This is the central body of a small hobby servo, 500,000 a year, holding motor, position sensor and gear axles in line between a top case (seam at Z 11.7) and a bottom cover (seam at Z 1.9). In mm from the lead's end of the base, on the centre line, a 6 x 10 motor stands at X 16.275 and a 6 mm potentiometer with a 2 mm bush and 1.2 shaft at X 4.65, its 0.8 peg at Y 2.3, both faces at Z 11.3; steel pins of 0.8 x 12 at X 9.05 and 0.6 x 7 at X 13.025 reach Z 21.25 and 18.15, their tops held in sockets of the top case from Z 20.4 and 17.3, and their gears start at Z 12.5, the larger pin's 6.5 across, while the potentiometer shaft's gear starts at Z 13.5. Tooth forces reach 25 N on the larger pin at Z 18.8, the sensor's gear passes down a 20 N push, 1 mm screws pass at X 1.2 and 18.8, Y ±3, a board's top lies at Z 5.5, and the host's cut-out is 20.4 x 8.7.

Every gear centre depends on this part, so one PA6 moulding carries all four axes on a 0.8 mm deck. The pins press into holes 2 percent under their size, 3.23 mm deep for the loaded one and 1.33 mm for the other.

The motor's seat is 6.03 mm across, 3 mm deep and free of draft, because it has to centre the can. Below it the sleeve opens out so that the motor enters easily.

The potentiometer's shaft runs in a neck bored 1.23 mm. The neck's top, at Z 13.48, takes the 20 N push. A ring of 3.4 mm radius is cleared round the larger pin for the 6.5 mm wheel, and the lip that centres the top case is broken there too.

Two ribs end 0.2 mm above the board and keep it down. The long screw holes are cored from both ends, so draft narrows them only to about 1.06 mm, still clear of the screws.

The model, in CadQuery:

```python
"""Middle case."""

from math import radians, sqrt, tan
import cadquery as cq

LENGTH = 20.1  # at the top case's tabs, Z 14.5, where the draft is widest
WIDTH = 8.5
MIDDLE_X = 10
DRAFT = 0.5  # degrees
OUTPUT_X = 4.65
TAB_Z = 14.5
WALL = 0.6
LOW_SEAM, HIGH_SEAM = 1.9, 11.7
DECK_Z, DECK = 12.1, 0.8
LIP, LIP_Z, LIP_GAP = 0.65, 13.1, 4  # the deck's lip centres the top case before the pins reach their sockets
LAP_PLAY, LAP_DRAFT = 0.05, 5  # between the lip and the top case's skirt
BLEND, ROOT_BLEND = 0.4, 0.2  # inside corners
LEAD_IN = 0.15
CORNER_X, CORNER_Y, CORNER_HOLE = 8.8, 3, 1.15
CORNER_WAIST_Z = (LOW_SEAM + HIGH_SEAM) / 2  # the screw holes are cored from both ends
TOP_BOSS = 1
COLUMN = 1.15
NEAR_SCREWS, FAR_SCREWS = ([(MIDDLE_X + end * CORNER_X, side * CORNER_Y) for side in (-1, 1)] for end in (-1, 1))
SCREWS = NEAR_SCREWS + FAR_SCREWS
LOBE_CENTRES = 4.4
STAGES = [  # face, centres
    (0.8, 3.225),
    (0.7, 3.975),
    (1.2, LOBE_CENTRES),
    (2, LOBE_CENTRES),
    (3, LOBE_CENTRES),
]
GEAR_GAP, END_PLAY, TOP_PLAY = 0.3, 0.02, 0.1  # between wheels, under each gear, above each stack, which floats by under half the gap
RUN_PLAY = 0.03
GLUE_PLAY = 0.03
BORE_EDGE = 0.08
MAIN_PIN_X = OUTPUT_X + LOBE_CENTRES
SMALL_PIN_X = MAIN_PIN_X + STAGES[1][1]
MOTOR_BACK_OFF = 0.025  # room in the first mesh for the pinion, which grows as it is pressed on, and for the can's play in its seat
MOTOR_X = SMALL_PIN_X + STAGES[0][1] + MOTOR_BACK_OFF
LOWEST_WHEEL_Z, SWEEP_R = 12.5, 3.4  # the deck's bosses keep out of the second wheel's sweep
STACK_Z = [LOWEST_WHEEL_Z + sum(face + GEAR_GAP for face, _ in STAGES[1:k]) for k in range(1, len(STAGES))]
WHEEL_Z = [STACK_Z[1], *STACK_Z]
MAIN_PIN_D = 0.8
MAIN_PIN_Z = 9.25
SMALL_PIN_D = 0.6
SMALL_PIN_Z = 11.15
PIN_BOSS, PIN_PRESS = 1.1, 0.02  # both pins are pressed to the floor of holes in the deck, tight by this share of their diameter
NECK_R, NECK_TOP_R = 1.5, 1.1  # the deck's bearing for the potentiometer's shaft, and its thrust face
SEAT_Z = DECK_Z - DECK
MOTOR_D = 6
MOTOR_SLEEVE = 5
MOTOR_SEAT = 3
MOTOR_ROOM = 6.2
NOSE_HOLE = 3
POT_HIGH = 2.8
POT_BUSH = 2
POT_BUSH_HIGH = 0.5
POT_SHAFT = 1.2
POT_PEG, POT_PEG_Y = 0.8, 2.3
POT_STAND = 3
BOARD_THICK = 0.8
BOARD_Z = SEAT_Z - POT_HIGH - POT_STAND - BOARD_THICK
LEDGE_X, LEDGE_Y, LEDGE_WIDE = 11, 3.15, 0.7
BOARD_PLAY = 0.2
LEDGE_Z = BOARD_Z + BOARD_THICK + BOARD_PLAY


def lean(z):
    """How far the draft has brought the outside in at height z."""
    return abs(z - TAB_Z) * tan(radians(DRAFT))


def facing(z, to_z, x=0):
    """A workplane at height z that looks towards the height to_z."""
    return cq.Workplane(cq.Plane((x, 0, z), (1, 0, 0), (0, 0, to_z - z)))


def cylinder(x, z, radius, height, y=0):
    return cq.Workplane("XY", origin=(x, y, z)).circle(radius).extrude(height)


def cone(x, z, bottom, top, height):
    return cq.Workplane(obj=cq.Solid.makeCone(bottom, top, height, cq.Vector(x, 0, z), cq.Vector(0, 0, 1)))


def room_outline(z, near, far, side, boss, screws, inset=0):
    """A rectangle with blended corners at height z, less a boss of that radius round each screw, all drawn in by inset."""
    near, far, side = near + inset, far - inset, side - inset
    boss, blend = boss + inset, BLEND - inset
    corners = []
    for ex, ey in ((1, 1), (-1, 1), (-1, -1), (1, -1)):
        end = far if ex > 0 else near
        x, y = end - ex * blend, ey * (side - blend)
        sx, sy = MIDDLE_X + ex * CORNER_X, ey * CORNER_Y
        if (sx, sy) in screws:
            reach = boss + blend
            share = boss / reach
            blend_x = sx - ex * sqrt(reach**2 - (y - sy) ** 2)
            blend_y = sy - ey * sqrt(reach**2 - (x - sx) ** 2)
            points = [
                (blend_x, ey * side),
                (sx + (blend_x - sx) * share, sy + (y - sy) * share),
                (sx + (x - sx) * share, sy + (blend_y - sy) * share),
                (end, blend_y),
            ]
        else:
            points = [(x, ey * side), (end, y)]
        corners.append(points[:: -ex * ey])  # anticlockwise

    outline = cq.Workplane("XY", origin=(0, 0, z)).moveTo(*corners[-1][-1])
    for first, *others in corners:
        outline = outline.lineTo(*first)
        for point in others:
            outline = outline.tangentArcPoint(point, relative=False)
    return outline.close().val()


def drafted(z, to_z, near, far, side, boss, screws=SCREWS, angle=DRAFT):
    """A prism from the outline at z to the height to_z, narrowing on the way."""
    narrowing = abs(to_z - z) * tan(radians(angle))
    wires = [
        room_outline(z, near, far, side, boss, screws),
        room_outline(to_z, near, far, side, boss, screws, narrowing),
    ]
    return cq.Workplane(obj=cq.Solid.makeLoft(wires, True))


seat_mouth = SEAT_Z - MOTOR_SEAT
case = (
    facing(HIGH_SEAM, LOW_SEAM, MIDDLE_X)
    .rect(LENGTH - 2 * lean(HIGH_SEAM), WIDTH - 2 * lean(HIGH_SEAM))
    .extrude(HIGH_SEAM - LOW_SEAM, taper=DRAFT)
)

# deck and lip lap into the top case
inset = lean(HIGH_SEAM) + WALL + LAP_PLAY
case = case.union(
    drafted(
        HIGH_SEAM,
        LIP_Z,
        MIDDLE_X - LENGTH / 2 + inset,
        MIDDLE_X + LENGTH / 2 - inset,
        WIDTH / 2 - inset,
        TOP_BOSS + LAP_PLAY,
        angle=LAP_DRAFT,
    )
)
inset = lean(LIP_Z) + WALL + LAP_PLAY + LIP
deck = drafted(
    LIP_Z,
    DECK_Z,
    MIDDLE_X - LENGTH / 2 + inset,
    MIDDLE_X + LENGTH / 2 - inset,
    WIDTH / 2 - inset,
    TOP_BOSS + LAP_PLAY + LIP,
)
# the lip is broken beside the second wheel
gap = facing(LIP_Z, DECK_Z, MAIN_PIN_X).rect(LIP_GAP, WIDTH).extrude(LIP_Z - DECK_Z, taper=DRAFT)
case = case.cut(deck.union(gap))

inset = lean(LOW_SEAM) + WALL
near = MIDDLE_X - LENGTH / 2 + inset
room = (
    drafted(LOW_SEAM, SEAT_Z, near, MOTOR_X, WIDTH / 2 - inset, COLUMN, NEAR_SCREWS)
    .faces(">Z")
    .edges()
    .fillet(ROOT_BLEND)
)
case = case.cut(room)

# motor sleeve
sleeve = facing(SEAT_Z, LOW_SEAM, MOTOR_X).circle(MOTOR_ROOM / 2 + WALL).extrude(MOTOR_SLEEVE, taper=DRAFT)
# webs from the sleeve to the sides
webs = facing(SEAT_Z, LOW_SEAM, MOTOR_X).rect(MOTOR_D - 2 * WALL, WIDTH - WALL).extrude(MOTOR_SLEEVE, taper=DRAFT)
case = case.union(sleeve).union(webs)
case = case.cut(
    facing(LOW_SEAM, seat_mouth, MOTOR_X).circle(MOTOR_ROOM / 2).extrude(seat_mouth - LOW_SEAM, taper=DRAFT)
)

# ribs whose ends are the board's ledges
root = (SEAT_Z - LEDGE_Z) * tan(radians(DRAFT))
for side in (-1, 1):
    case = case.union(
        facing(SEAT_Z, LEDGE_Z)
        .center(LEDGE_X, side * (LEDGE_Y + WALL / 2))
        .rect(LEDGE_WIDE + 2 * root, WALL + 2 * root)
        .extrude(SEAT_Z - LEDGE_Z, taper=DRAFT)
    )

# potentiometer seat; its neck bears the shaft and carries the third gear
bush_top = SEAT_Z + POT_BUSH_HIGH + TOP_PLAY
case = (
    case.union(cylinder(OUTPUT_X, SEAT_Z, NECK_R, WHEEL_Z[2] - GEAR_GAP - SEAT_Z))
    .union(cylinder(OUTPUT_X, SEAT_Z, NECK_TOP_R, WHEEL_Z[2] - END_PLAY - SEAT_Z))
    .cut(cylinder(OUTPUT_X, SEAT_Z, (POT_BUSH + GLUE_PLAY) / 2, POT_BUSH_HIGH + TOP_PLAY))
    .cut(cone(OUTPUT_X, SEAT_Z, POT_BUSH / 2 + LEAD_IN, (POT_BUSH + GLUE_PLAY) / 2, LEAD_IN))
    .cut(cylinder(OUTPUT_X, 0, (POT_SHAFT + RUN_PLAY) / 2, LENGTH))
    .cut(cone(OUTPUT_X, bush_top, POT_SHAFT / 2 + LEAD_IN, POT_SHAFT / 2, LEAD_IN))
    .cut(cylinder(OUTPUT_X, 0, (POT_PEG + GLUE_PLAY) / 2, LENGTH, y=POT_PEG_Y))
)

boss_top = LOWEST_WHEEL_Z - END_PLAY
for x, d, foot in ((MAIN_PIN_X, MAIN_PIN_D, MAIN_PIN_Z), (SMALL_PIN_X, SMALL_PIN_D, SMALL_PIN_Z)):  # gear pins
    case = (
        case.union(cylinder(x, foot - WALL, PIN_BOSS, boss_top - foot + WALL))
        .cut(cylinder(x, foot, d * (1 - PIN_PRESS) / 2, boss_top - foot))
        .cut(cone(x, boss_top - 2 * BORE_EDGE, d / 2 - BORE_EDGE, d / 2 + BORE_EDGE, 2 * BORE_EDGE))
    )

# the second wheel's sweep
case = case.cut(
    cq.Workplane("XY", origin=(MAIN_PIN_X, 0, LOWEST_WHEEL_Z - GEAR_GAP))
    .circle(SWEEP_R)
    .circle(PIN_BOSS + WALL)
    .extrude(WHEEL_Z[2] - LOWEST_WHEEL_Z + GEAR_GAP)
)

# the motor's seat centres the can, and has no draft
case = case.cut(cylinder(MOTOR_X, seat_mouth, (MOTOR_D + GLUE_PLAY) / 2, MOTOR_SEAT))
case = case.cut(cylinder(MOTOR_X, seat_mouth, NOSE_HOLE / 2, MOTOR_SEAT + DECK))

for mouth in (LOW_SEAM, HIGH_SEAM):
    case = case.cut(
        facing(mouth, CORNER_WAIST_Z)
        .pushPoints(SCREWS)
        .circle(CORNER_HOLE / 2)
        .extrude(abs(CORNER_WAIST_Z - mouth), taper=DRAFT)
    )

result = case
```
